- Holds one razor blade under a spinning mower disc and is the pivot on which it swings. The blade must turn freely once the screw is tight.
- Datum: the disc's underside.
- Blade: 0.61 mm thick, with a 6.2 mm hole. It runs between 0.8 and 1.4 mm below the datum.
- Disc: an M4 brass insert, 6 mm long, flush with the underside; the hole behind it is 8.5 mm deep.
- The blade pulls outward with 20 N at 3,100 rpm and swings back when it meets a stone.
- The dealer changes blades with a hand tool, from below, among dried grass.
- Wet grass, sand. 60,000 a year.

Sixty thousand small stepped pins a year suit cold heading with a rolled thread, and stainless 304 stands wet grass.

A 6 mm shoulder, 1.4 mm long, seats against the disc. Tightening stops there, so the 0.61 mm blade keeps 0.8 mm of end play and 0.2 mm in its hole. The 10 mm head overlaps the hole by 1.9 mm all round.

The M4 thread is 7 mm long from the shoulder. Its first 1.2 mm is relieved to 3.1 mm, so that the shoulder can seat fully; 4.8 mm engages the insert. Thread lock keeps the swinging blade from undoing it.

The relief is the weakest section. The 20 N acts 1.1 mm from the seat: 22 N mm on 2.9 mm³ is under 8 MPa.

A 3 mm hexagon socket, 2 mm deep, takes a plain key. The head is 3 mm high and bevelled at its outer edge.

The model, in build123d:

```python
"""Blade screw with thread lock, head down as it sits under the disc.

z = 0 is the head's upper face; the disc's underside, the brief's datum, lies at z = 1.4.
"""

from build123d import *

CUT_Z = 60
DISC_Z = CUT_Z + 1.4
CUT = Mode.SUBTRACT


def outline(points, radius=0):
    with BuildSketch() as sketch:
        Polygon(*points, align=None)
        if radius:
            fillet(sketch.vertices(), radius)
    return sketch.face()


def turned(profile, x=0, y=0):
    """A section of (radius, z) points, revolved about an upright axis."""
    return Pos(x, y) * Solid.revolve(Plane.XZ * outline(profile), 360, Axis.Z)


BLADE_SCREW = dict(head=(10, 3), shoulder=(6, DISC_Z - CUT_Z), thread=(4, 7), key=(3, 2))
BLADE_RELIEF = (3.1, 1.2)

(head_d, head_h), (neck_d, neck_h), (d, length), (key, deep) = BLADE_SCREW.values()
with BuildPart() as screw:
    add(turned([(0, -head_h), (head_d / 2 - 0.8, -head_h), (head_d / 2, 0.8 - head_h), (head_d / 2, 0), (neck_d / 2, 0), (neck_d / 2, neck_h), (d / 2, neck_h), (d / 2, neck_h + length), (0, neck_h + length)]))
    add(turned([(BLADE_RELIEF[0] / 2, neck_h), (d, neck_h), (d, neck_h + BLADE_RELIEF[1]), (BLADE_RELIEF[0] / 2, neck_h + BLADE_RELIEF[1])]), mode=CUT)
    with BuildSketch(Plane.XY.offset(-head_h)):
        RegularPolygon(key / 2, 6, major_radius=False)
    extrude(amount=deep, mode=CUT)

result = screw.part
```
